Users of a 37 °C glove box need a place above the work for 50 N of Petri dishes; 100 shelves a year. Measured from the front face of the rear baffle, an acrylic back plate 5 mm thick and 100 mm high runs along the whole shelf against the baffle, and two acrylic gussets 10 mm thick, centred 140 mm each side of the middle, reach 220 mm forward; the shelf lies on their top edges, between end walls 860 mm apart. The arm ports' doors sweep back to 287 mm from the baffle, the shelf must enter lengthwise through an end opening 285 mm deep and 460 mm high, and it is wiped daily with detergent or dilute bleach.

The load is small, but the front edge hangs free at its ends: an 856 mm shelf reaches 283 mm past each gusset. I make it from 5 mm acrylic, which cements to the plate and gussets below. It is laser cut, bent hot over a former, and annealed before cementing.

The front edge turns down 28 mm. That lip raises the section's second moment of area from about 2,500 mm⁴ for a flat 242 x 5 mm sheet to about 28,000 mm⁴, and leaves the top flat for wiping. The inside bend radius is 6 mm, more than the sheet's thickness. The gussets end 17 mm behind the lip, so they meet only flat sheet.

The 242 mm depth stays 45 mm clear of the sweeping doors and passes the 285 mm opening. The length leaves 2 mm at each end wall.

CAD program (build123d, mm):

```python
"""Shelf, lying upside down: z runs down from its top face, y forward from the middle of its depth. The baffle's front face is at y = -121."""

from math import cos, radians, sin
from build123d import *

CHAMBER_W = 880
T = 10
THIN = 5
INSIDE = CHAMBER_W / 2 - T
BACK_Y = 660
SHELF_Y = 330
SHELF_LIP = 28
WALL = 3
CHEEK_D = 86
PILLAR_L = CHEEK_D - WALL
BAFFLE_Y = BACK_Y - PILLAR_L


def channel(width, legs, t, length, turn=0, r=None, more=()):
    """Sheet bent up at both ends of its width; more: further corners after the second leg."""
    x = (width - t) / 2
    with BuildSketch(Plane.XZ.rotated((0, 0, turn))) as section:
        with BuildLine():
            FilletPolyline(*[(-x, legs[0])] * bool(legs[0]), (-x if legs[0] else -width / 2, t / 2), (x, t / 2), (x, legs[1]), *more, radius=(r or t) + t / 2)
        trace(line_width=t)
    extrude(section.sketch, length / 2, dir=(sin(radians(turn)), cos(radians(turn)), 0), both=True)


with BuildPart() as p:
    channel(BAFFLE_Y - THIN - SHELF_Y, (0, SHELF_LIP), THIN, 2 * INSIDE - 4, turn=90, r=6)

result = p.part
```
